Front half of a toy robot's left shoulder shell, glossy white. The datum is where the shoulder axis, rising 15° outward, leaves the chest's flank. Positions are (outward, up) in mm. The rear half meets yours on the upright plane through the axis.

- Hub: 10 mm, ending 13 along the axis, with a 13 mm collar from 1.8 to 3.0 and a 14 mm rubber sleeve from 3.2 to 9.2. The sleeve must hold the arm, yet slip near 0.2 N m.
- Upper arm: a ball of 17.3 radius at (27, -2), leaving downward. It hangs on 4.15 bores at (20, -5.5) and (26.5, 9), their mouths 17 ahead of the split. A notch in the ball clears the hub and its outer seat: it runs to 13.7 along the axis, from 11 below it to 12 above.
- Trim: 3 thick, lying in the split, with 4.15 holes at (8.5, 23.5) and (21.5, 24.5). It leaves through the top, between 4.3 and 25.5 outward.
- Rear half: 2.3 screws at (33.5, 20.5) and (11.8, -18.2). Its bosses there take 4.6 posts, 1 deep. Behind the trim's holes it has 4.08 sockets, which start 1.55 behind the split.

Worst load: 15 N sideways, 135 mm down the arm. 100,000 a year.

The worst load is 15 x 0.135 = 2.0 N m, and all of it goes into the hub. I seat the hub twice: in the shell's inner wall, and in a rib 11.4 mm out. Across that 10.4 mm each seat takes about 190 N, shared with the rear half. The outer rib is therefore 23.5 mm long and 1.2 mm thick.

Both seats are 10.25 mm. The inner lies 0.125 mm high and the outer 0.125 mm low, so the arm's weight takes up the play without making it sag.

Between them a second rib, bored 13.4 mm, squeezes the sleeve by 0.3 mm for the friction.

The shell is moulded ABS, 1.2 mm thick, drawn forward out of the split. Posts from the front wall end in 4 mm pegs for the upper arm. Two more pegs cross the split and hold the trim. The screw posts have 1.8 mm pilot holes.

I expect the lips of the hub's seats to reach yield, so they need a test on moulded pieces.

The part in CadQuery (millimetres):

```python
"""Shoulder front left. X runs outward from the robot's middle, Y up from the floor and Z forward from the split; the brief's datum lies at (47.5, 235, 0)."""

import math
import cadquery as cq

C = "curve"


def bisect(values, x):
    """How many of these rising values lie at or below x."""
    return sum(v <= x for v in values)


def accumulate(steps):
    """The running totals of these steps, from 0."""
    run = [0]
    for step in steps:
        run.append(run[-1] + step)
    return run


def polar(at, radius, angle):
    return at[0] + radius * math.cos(math.radians(angle)), at[1] + radius * math.sin(math.radians(angle))


def box(x0, x1, y0, y1):
    return (x0, y0), (x1, y0), (x1, y1), (x0, y1)


WALL = 1.2
DRAFT = 1.0
SKIN_DRAFT = 1.5
BOSS_DRAFT = 0.6
RIB_DRAFT = 0.5
PLAY = 0.25
FIT = 0.15
LEAD_IN = 0.3
TALL = 45
PILOT_D, POST_D, SPIGOT = 1.8, 4.6, 1.0
DOWEL_D, DOWEL_CORE_D, DOWEL_POST_D, DOWEL_GRIP, CORE_REACH = 4, 2.2, 5, 3, 10.5  # a core reaches so many diameters deep
LUG_T = 1.5
SHOULDER, SHOULDER_RISE, SHOULDER_GAP = (47.5, 235), 15, 0.4


def on_shoulder(along, across=0):
    """A point so far out along the shoulder's axis from the datum, and so far above it."""
    return polar(polar(SHOULDER, along, SHOULDER_RISE), across, SHOULDER_RISE + 90)


HUB_D = 10
HUB_END = 13
SLEEVE_D = 14
SLEEVE_L = 6
SLEEVE_SQUEEZE = 0.3
HUB_SEAT_LIFT, HUB_SEAT_REACH = PLAY / 2, 3  # the seats lie off the hub's axis, with their play on the side that the arm's weight leaves free
PAULDRON = ((SHOULDER_GAP, -22, 23, 18.5, 18.5, 2.5), (4, -25.4, 24, 21, 21, 2.4), (15, -27.5, 25, 23.5, 23.5, 2.3), (26, -26.2, 25, 23, 23, 2.3), (37, -20.8, 21, 19.5, 19.5, 2.2), (45, -13, 15, 13.5, 13.5, 2.1), (49, -6.5, 8, 7.5, 7.5, 2))
ARMHOLE = ((95, 252.5), (87, 246, C), (77, 235.3, C), (70, 224, C), (65.5, 212), (65.5, 200), (110, 200), (110, 252.5))
CUFF, CUFF_HIGH = ((91.5, 259), (83, 250.5, C), (72.3, 238.5, C), (65, 226, C), (60.5, 208), (75, 208), (100, 250)), 0.7
PAULDRON_SCREWS, ARM_PEGS, ARM_PEG_Z, ARM_POST_D, CREST_DOWELS = ((81, 255.5), (59.3, 216.8)), ((67.5, 229.5), (74, 244)), 17, 5.8, ((56, 258.5), (69, 259.5))
CLUTCH_RIB_SPAN, BEARING_RIB_SPAN = (-8.5, 8.5), (-10.5, 13)  # across the shoulder's axis; the hub's outer bearing stops 0.5 short of the lower edge of the upper arm's notch
CREST_CENTRE = (65.5, 230.3)
CREST_R = 37
END_PLAY = 0.2


def outline(points, z=0, grow=0):
    """The closed wire through these points at height z, moved outward by grow."""
    flat = [cq.Vector(p[0], p[1], z) for p in points]
    turn = math.copysign(1, sum(a.x * b.y - b.x * a.y for a, b in zip(flat, flat[1:] + flat[:1])))
    moved = []
    for before, here, after in zip(flat[-1:] + flat, flat, flat[1:] + flat[:1]):
        a, b = (cq.Vector(d.y, -d.x, 0).normalized() * turn for d in (here - before, after - here))
        moved.append(here + (a + b) * (grow / max(1 + a.dot(b), 0.3)))
    corners = [k for k, p in enumerate(points) if C not in p]
    edges = []
    for first, last in zip(corners, corners[1:] + [corners[0] + len(points)]):
        run = [moved[k % len(points)] for k in range(first, last + 1)]
        edges.append(cq.Edge.makeLine(*run) if len(run) == 2 else cq.Edge.makeSpline(run))
    return cq.Wire.assembleEdges(edges)


def prism(points, z0=0, z1=TALL, grow=0, draft=DRAFT, level=None):
    """An outline drawn from z0 to z1. It has its size at level, and narrows upward by draft."""
    lean = lambda z: grow - (z - (z0 if level is None else level)) * math.tan(math.radians(draft))
    return cq.Workplane(obj=cq.Solid.makeLoft([outline(points, z, lean(z)) for z in (z0, z1)], True))


def turned(profile, at=(0, 0)):
    """A profile of (radius, z), revolved about the upright through at."""
    return cq.Workplane("XZ").polyline(profile).close().revolve(360, (0, 0, 0), (0, 1, 0)).translate((*at, 0))


def lying(at, d, start, end):
    """A round bar laid into the parting, from start to end along the shoulder's direction from at."""
    plane = cq.Plane((*polar(at, start, SHOULDER_RISE), 0), (0, 0, -1), (*polar((0, 0), 1, SHOULDER_RISE), 0))
    return cq.Workplane(plane).circle(d / 2).extrude(end - start)


def rib(a, b, tip=0, thick=WALL):
    """A rib from a to b that hangs from the wall down to tip."""
    across = math.degrees(math.atan2(b[1] - a[1], b[0] - a[0])) + 90
    return prism([polar(p, way * thick / 2, across) for p, way in ((a, 1), (b, 1), (b, -1), (a, -1))], tip, draft=-RIB_DRAFT)


def glide(rows, column):
    """One column of the rows as a smooth function of the height, which never overshoots them."""
    ys, vs = [r[0] for r in rows], [r[column] for r in rows]
    rates = [(v - u) / (b - a) for a, b, u, v in zip(ys, ys[1:], vs, vs[1:])]
    slopes = [rates[0], *(2 * p * q / (p + q) if p * q > 0 else 0 for p, q in zip(rates, rates[1:])), rates[-1]]

    def value(y):
        k = min(max(bisect(ys, y) - 1, 0), len(ys) - 2)
        h = ys[k + 1] - ys[k]
        t = min(max((y - ys[k]) / h, 0), 1)
        return (1 + 2 * t) * (1 - t) ** 2 * vs[k] + t * (1 - t) ** 2 * h * slopes[k] + t * t * (3 - 2 * t) * vs[k + 1] + t * t * (t - 1) * h * slopes[k + 1]
    return value


def section(y, x0, x1, base, top, n, tilt):
    """Half a superellipse over the line x0 to x1, with draft on its flanks, in a plane that leans by tilt."""
    half, high = (x1 - x0) / 2, top - base
    lean = math.tan(math.radians(SKIN_DRAFT)) * high
    spot = lambda across, rise: cq.Vector(x0 + half + (half - lean * rise) * across, y - tilt * (base + high * rise), base + high * rise)
    turns = [k * math.pi / 120 for k in range(1, 120)]
    fine = [spot(1, 0), *(spot(math.copysign(abs(math.cos(t)) ** (2 / n), math.cos(t)), math.sin(t) ** (2 / n)) for t in turns), spot(-1, 0)]
    run = accumulate((b - a).Length for a, b in zip(fine, fine[1:]))
    spots = [(bisect(run, s := run[-1] * k / 12) - 1, s) for k in range(1, 12)]
    points = [fine[0], *(fine[i] + (fine[i + 1] - fine[i]) * ((s - run[i]) / (run[i + 1] - run[i])) for i, s in spots), fine[-1]]
    ways = [cq.Vector(-lean, -way * tilt * high, way * high).normalized() * (run[-1] / 12) for way in (1, -1)]
    return cq.Wire.assembleEdges([cq.Edge.makeSpline(points, tangents=ways, parameters=list(range(13)), scale=False), cq.Edge.makeLine(points[-1], points[0])])


def under(drop=0):
    """All that lies under the flat parting."""
    return cq.Workplane("XY").box(300, 400, 60, centered=(True, True, False)).translate((0, 150, -60 - drop))


def body(rows, grow=0):
    """The front half of a sculpted body, lofted through its rows. With grow its skin lies so much further out; a room (grow < 0) reaches past the parting."""
    left, right, deep, full = (glide(rows, k) for k in (1, 2, 3, 5))
    y0, y1 = rows[0][0] - grow, rows[-1][0] + grow
    ring = [(grow * math.sin(a), grow * math.cos(a)) for a in (math.radians(k) for k in range(-80, 81, 5))]
    offset = lambda f, y: (max if grow > 0 else min)(f(y + along) + out for along, out in ring)
    fine = [(y, -offset(lambda v: -left(v), y), offset(right, y), offset(deep, y)) for y in (y0 + (y1 - y0) * k / 200 for k in range(201))]
    run = accumulate(math.hypot(b[0] - a[0], max(abs(v - u) for u, v in zip(a[1:], b[1:]))) for a, b in zip(fine, fine[1:]))
    count, wires = min(3 * len(rows) - 4, 18), []
    for k in range(count + 1):
        s = run[-1] * k / count
        i = min(bisect(run, s) - 1, 199)
        y, x0, x1, top = (u + (v - u) * (s - run[i]) / (run[i + 1] - run[i]) for u, v in zip(fine[i], fine[i + 1]))
        wires.append(section(y, x0, x1, -1.2, top, full(y), math.tan(math.radians(DRAFT)) * (2 * k / count - 1)))
    return cq.Workplane(obj=cq.Solid.makeLoft(wires)).cut(under(0.4 * (grow < 0)))


def ceiling(room, at):
    """How high the room is above a point of the parting."""
    upright = cq.Edge.makeLine(cq.Vector(*at, 0), cq.Vector(*at, TALL))
    return max(v.Z for v in upright.intersect(room.val()).Vertices())


def cored_post(room, at, tip, d, core, flanks=()):
    """A drafted post from the wall down to tip, cored from there to the wall, with a lead-in inside and out."""
    slope = math.tan(math.radians(BOSS_DRAFT))
    end = min(ceiling(room, at) + core, tip + CORE_REACH * core)
    root = flanks[-1] if flanks else (d / 2, tip + LEAD_IN)
    return turned(((0, end), (core / 2 - (end - tip) * slope, end), (core / 2, tip + LEAD_IN), (core / 2 + 0.15, tip), (d / 2 - 0.15, tip), (d / 2, tip + LEAD_IN), *flanks, (root[0] + (TALL - root[1]) * slope, TALL), (0, TALL)), at)


def screw_post(room, at, tip=-SPIGOT):
    """The boss that a thread-forming screw cuts into."""
    return cored_post(room, at, tip, POST_D, PILOT_D)


def dowel_peg(room, at, shoulder, length, post=DOWEL_POST_D):
    return cored_post(room, at, shoulder - length, DOWEL_D - FIT, DOWEL_CORE_D, ((DOWEL_D / 2, shoulder), (post / 2, shoulder)))


def hub_seats(far):
    """A hub's two half bearings in a shell, one at the inner wall and one so far along the axis. The first is lifted and the second lowered, so that the arm hangs clear of the thigh."""
    places = on_shoulder(0, HUB_SEAT_LIFT), on_shoulder(far, -HUB_SEAT_LIFT)
    return [lying(at, HUB_D + PLAY, -HUB_SEAT_REACH, HUB_SEAT_REACH) for at in places]


SLEEVE_START = SHOULDER_GAP + 2 * WALL + 2 * END_PLAY


def pauldron(grow=0):
    return body(PAULDRON, grow).rotate((0, 0, 0), (0, 0, 1), SHOULDER_RISE - 90).translate((*SHOULDER, 0))


def crest_fin():
    (x0, y0), (x1, y1) = CREST_DOWELS
    return (x0 - 4, y0 - 3.7), (x0 + 2, y0 - 3.7), (x1 + 4, y1 - 3.7), polar(CREST_CENTRE, CREST_R + 2, 79), polar(CREST_CENTRE, CREST_R + 2, 95), polar(CREST_CENTRE, CREST_R + 2, 110.5)


def shoulder_front():
    room, grip, bearing = pauldron(-WALL), SLEEVE_START + SLEEVE_L / 2 - 0.6, HUB_END - 1.6
    ribs = [rib(on_shoulder(at, low), on_shoulder(at, high)) for at, (low, high) in ((grip, CLUTCH_RIB_SPAN), (bearing, BEARING_RIB_SPAN))]
    pegs = [dowel_peg(room, at, ARM_PEG_Z + 0.05, DOWEL_GRIP + 1, ARM_POST_D) for at in ARM_PEGS]
    gap = LUG_T + 0.05  # lugs of other pieces lie in the gap between a peg and its socket
    posts = [screw_post(room, at) for at in PAULDRON_SCREWS] + [dowel_peg(room, at, gap, 2 * gap + DOWEL_GRIP) for at in CREST_DOWELS]

    shell = pauldron().union(pauldron(CUFF_HIGH).intersect(prism(CUFF, level=10)))

    # core the piece out, and leave the bosses and ribs standing in the room
    for feature in posts + ribs + pegs:
        room = room.cut(feature)
    shell = shell.cut(room)
    for post in posts:
        shell = shell.union(post.intersect(under()))

    shell = shell.cut(prism(ARMHOLE, -1, draft=-DRAFT, level=10))
    shell = shell.cut(prism(crest_fin(), -0.5, LUG_T + 0.05, grow=0.3).cut(prism(box(40, 90, 240, 263), -1, 3, draft=0)))
    for seat in hub_seats(bearing):
        shell = shell.cut(seat)
    return shell.cut(lying(SHOULDER, SLEEVE_D - 2 * SLEEVE_SQUEEZE, grip - 2, grip + 2))


result = shoulder_front()
```
